A small welding carriage follows a steel web with two rollers, each on an arm that slides along one end wall of the carriage. Design the arm's bar; 800 are needed a year.

Distances run from the wall's operator edge toward the web.
- Two M5 wing screws with 10 mm washers clamp the bar flat to the wall. They go into tapped holes at 40 and 110 mm, or at 85 and 135 mm, all at one height.
- The bar's outer end must be settable by hand anywhere from 170 to 245 mm, using either pair.
- The inner end may stand out past the operator edge by 10 mm at most.
- The outer end enters a groove 11.1 mm wide and 2 mm deep in the roller's head. One M4 screw on the bar's centreline holds the head and reaches 9.2 mm into the bar.
- The roller's axis is 40 mm beyond the bar's end, and its middle is 13 to 25 mm below the bar's centreline, as its height is set. If it catches, it takes 207 N along the weld, toward or away from the wall.
- Workshop air, spatter and dust.

The bar has to slide, clamp and survive a caught roller. I saw it from 16 x 12 mm bright S235 bar, mill it to 11 mm thick to suit the groove and 13 mm high, and zinc-plate it.

One milled slot, 5.3 mm wide and 111 mm long, serves both screw pairs. With the 172 mm bar, the first pair puts the outer end at 169 to 205 mm and the second at 194 to 250 mm, so the ranges overlap.

The worst case is full reach with the roller pulled away from the wall. The force then acts 155 mm beyond the outer screw: 207 x 155 = 32 N m. The slot leaves 7.7 mm of height there, about 151 mm³ of section modulus with the rounded edges. That is about 210 MPa against a yield of 235, and the twist from the low roller, up to 207 x 25 = 5.2 N m, comes on top. Each of the two strips beside the slot, 11 x 3.85 mm, takes half of it: 2600 / (0.26 x 11 x 3.85²) = 61 MPa of shear. Together that is √(210² + 3 x 61²) = 235 MPa, and the strips also bend against each other, so no margin is left: a caught roller can bend the S235 bar for good. It must be made from bright-drawn C45 of the same size instead, which yields above 400 MPa, and full reach has to be tried under load, with the roller at its lowest.

The outer end is solid for 56 mm and has an M4 thread 10.5 mm deep.

The model, in build123d:

```python
"""Guide bar."""

from typing import NamedTuple
from build123d import *

UP = (0, 0, 1)
RIGHT = (1, 0, 0)
FRONT = (0, -1, 0)
BACK = (0, 1, 0)
PITCH = {2.5: 0.45, 3: 0.5, 4: 0.7, 5: 0.8, 6: 1, 8: 1.25}  # ISO metric coarse
LEAD_IN = 0.3  # chamfer at the mouth of a reamed bore
GUIDE_L = 172
GUIDE_W = 11
GUIDE_H = 13
GUIDE_IN = 3
GUIDE_OUT = 33
GUIDE_SCREWS_Y, GUIDE_EDGE = (40, 110), 1


class Holes(NamedTuple):
    """A pattern of like holes. depth: of the full diameter, or of the thread."""
    name: str
    way: tuple
    places: list
    d: float
    depth: float
    kind: str = "drill"  # drill, tap or ream
    blind: bool = False
    sink: float = 0  # diameter of a 90 degree countersink
    counterbore: tuple = ()
    fine: float = 0  # pitch of a fine thread

    @property
    def pitch(self):
        return self.fine or PITCH[self.d]

    @property
    def mouth(self):
        return self.sink or self.d + (2 * LEAD_IN if self.kind == "ream" else 0)

    @property
    def core(self):
        return {"drill": lambda: self.d, "ream": lambda: self.d - 0.2, "tap": lambda: self.d - self.pitch}[self.kind]()

    @property
    def core_depth(self):
        return self.depth + (0 if not self.blind or self.kind == "drill" else 1 if self.kind == "ream" else 1.7 * self.pitch)


GUIDE_HOLES = [Holes("head screw", FRONT, [(0, GUIDE_L, 0)], 4, 10.5, "tap", blind=True)]
HANG = (Align.CENTER, Align.CENTER, Align.MAX)


def at(point, z=UP, x=None):
    """The place at a point whose z points along z."""
    return Location(Plane(point, x_dir=x or (BACK if abs(z[0]) > 0.9 else RIGHT), z_dir=z))


def bore(patterns):
    """Cuts hole patterns into the piece that is being built."""
    for h in patterns:
        with Locations(*[at(p, tuple(-v for v in h.way)) for p in h.places]):
            Cylinder(h.d / 2, h.depth, align=HANG, mode=Mode.SUBTRACT)
            if h.blind:
                Cylinder(h.core / 2, h.core_depth, align=HANG, mode=Mode.SUBTRACT)
                with Locations((0, 0, -h.core_depth)):
                    Cone(0, h.core / 2, 0.3 * h.core, align=HANG, mode=Mode.SUBTRACT)
            if h.mouth > h.d:
                Cone(0, h.mouth / 2, h.mouth / 2, align=HANG, mode=Mode.SUBTRACT)
            if h.counterbore:
                Cylinder(h.counterbore[0] / 2, h.counterbore[1], align=HANG, mode=Mode.SUBTRACT)


GUIDE_SLOT = (GUIDE_SCREWS_Y[0] - GUIDE_OUT - 2.5, GUIDE_SCREWS_Y[1] + GUIDE_IN + 2.5)

with BuildPart() as bar:
    with BuildSketch(Plane.YZ) as side:
        Rectangle(GUIDE_L, GUIDE_H, align=(Align.MIN, Align.CENTER))
        fillet(side.vertices().group_by(Axis.X)[0], 1.5)
        with Locations((sum(GUIDE_SLOT) / 2, 0)):
            SlotOverall(GUIDE_SLOT[1] - GUIDE_SLOT[0], 5.3, mode=Mode.SUBTRACT)
    extrude(amount=GUIDE_W / 2, both=True)
    with BuildSketch(Plane.XZ):
        RectangleRounded(GUIDE_W, GUIDE_H, GUIDE_EDGE)
    extrude(amount=-GUIDE_L, mode=Mode.INTERSECT)
    bore(GUIDE_HOLES)

result = bar.part
```
